- The neck by which a clamp collar holds a motor and the machine head under it. It also closes the motor's drive end, which has no shield of its own.
- Datum: mid-height of the collar, on the motor's axis, up positive.
- Collar: two halves bolted together, bore 75 mm, from −15 to +15 mm. The head hangs on its top face and must turn when unclamped.
- Motor frame: face at +40 mm, bore 112 mm, four M5 threads evenly spaced on a 124 mm circle, the first at 35° from +x towards +y, screws from below.
- Bearing 6203 (40 × 12 mm): lower face at −46 mm. The shaft above it is 22 mm thick.
- Plate below: face at −47.5 mm, four M8 screws from below at x ±25, y ±25 mm. Its 39.96 mm pilot rises 1.5 mm.
- Load: 950 N sideways, 262 mm below the datum.
- 400 a year, for dusty workshops.

One piece has to line up motor, bearing and collar, so I cast it in A356 with a cored inside and turn its fits.

The collar seat is 74.94 mm across. Above it a shoulder of 88 mm carries the head's weight on the collar. Below it the neck widens again to 84 mm, 1.5 mm clear of the collar, so the head cannot lift out. At the seat's lower edge the load gives 950 × 0.2455 = 233 N m. With about 54 mm of hollow inside, that is 233 N m / 30,000 mm³ = 8 MPa.

The top opens to a 136 mm flange, 8 mm thick, with a 111.94 mm spigot for the motor's bore. The M5 heads sit under it, outside the cone that leads down to the seat.

The foot is 100 mm across, to spread the M8 screws' clamping. Its 40.01 mm bore is 13.5 mm deep and takes the bearing and the plate's pilot, so both share one centre.

The model, in FreeCAD:

```python
"""Neck."""

import math
import FreeCAD as App
import Part
from FreeCAD import Vector

LEAD = 0.8  # chamfer at the mouth of a seat
PITCH = {3: 0.5, 4: 0.7, 5: 0.8, 6: 1, 8: 1.25, 10: 1.5, 12: 1.75}  # ISO coarse threads
TAP_DRILL = {3: 2.5, 4: 3.3, 5: 4.2, 6: 5, 8: 6.8, 10: 8.5, 12: 10.2}
CLEAR = {3: 3.4, 4: 4.5, 5: 5.5, 6: 6.6, 8: 9, 10: 11, 12: 13}
BEARING = {6001: (12, 28, 8), 6201: (12, 32, 10), 6202: (15, 35, 11), 6203: (17, 40, 12), 6906: (30, 47, 9)}
UP = Vector(0, 0, 1)
DOWN = Vector(0, 0, -1)


def polar(r, angle):
    return r * math.cos(math.radians(angle)), r * math.sin(math.radians(angle))


collar_bore = 75
collar_h = 15
cover_top = -48
frame_z = (40, 200)
neck_foot_screws = [(x, y) for x in (-25, 25) for y in (-25, 25)]
motor_screws = [polar(62, a) for a in range(35, 360, 90)]
neck_flange_z = 32


def along(point, way):
    """The place at point whose z axis points along way."""
    return App.Placement(Vector(*point), App.Rotation(UP, way))


def turned(points):
    """A half section of (radius, z) points, revolved about z."""
    wire = Part.makePolygon([Vector(r, 0, z) for r, z in points + points[:1]])
    return Part.Face(wire).revolve(Vector(0, 0, 0), UP, 360)


def bore(points, way, d, depth, lead=0.0):
    """Flat-bottomed holes from points along way, with a chamfer at the mouth."""
    mouth = [(d / 2 + lead, 0), (d / 2, lead)] if lead else [(d / 2, 0)]
    hole = turned([(0, 0), *mouth, (d / 2, depth), (0, depth)])
    return [hole.transformed(along(p, way).toMatrix()) for p in points]


def pilot_depth(m, depth):
    return depth + math.ceil(2 * PITCH[m])


def tapped(points, way, m, depth):
    """Blind tapped holes, with the drilled hole and its point under the thread."""
    r, deep = TAP_DRILL[m] / 2, pilot_depth(m, depth)
    hole = turned([(0, 0), (m / 2, 0), (m / 2, depth), (r, depth), (r, deep), (0, deep + 0.6 * r)])
    return [hole.transformed(along(p, way).toMatrix()) for p in points]


big_seat = BEARING[6203][1] + 0.01
neck_bearing_z = cover_top + 2
neck_foot = cover_top + 0.5
neck_outside = [(50, neck_foot), (50, -40), (42, -23), (42, -collar_h - 1.5), (collar_bore / 2 - 0.03, -collar_h - 1.5), (collar_bore / 2 - 0.03, collar_h), (44, collar_h), (44, collar_h + 3),
                (56, neck_flange_z), (68, neck_flange_z), (68, frame_z[0]), (55.97, frame_z[0]), (55.97, frame_z[0] + 3.4), (55.4, frame_z[0] + 4)]
neck_room = [(17, -32), (27, -20), (28, 14), (48, 36), (50, frame_z[0] + 7)]  # cored

part = turned([(0, neck_foot), *neck_outside, (0, neck_outside[-1][1])])
part = part.cut(turned([(0, -60), (neck_room[0][0], -60), *neck_room, (0, neck_room[-1][1])]))
part = part.cut(bore([(0, 0, neck_foot)], UP, big_seat, neck_bearing_z + BEARING[6203][2] - neck_foot, LEAD))
part = part.cut(tapped([(x, y, neck_foot) for x, y in neck_foot_screws], UP, 8, 17))
part = part.cut(bore([(x, y, frame_z[0]) for x, y in motor_screws], DOWN, CLEAR[5], frame_z[0] - neck_flange_z))

result = part.removeSplitter()
Part.show(result)
```
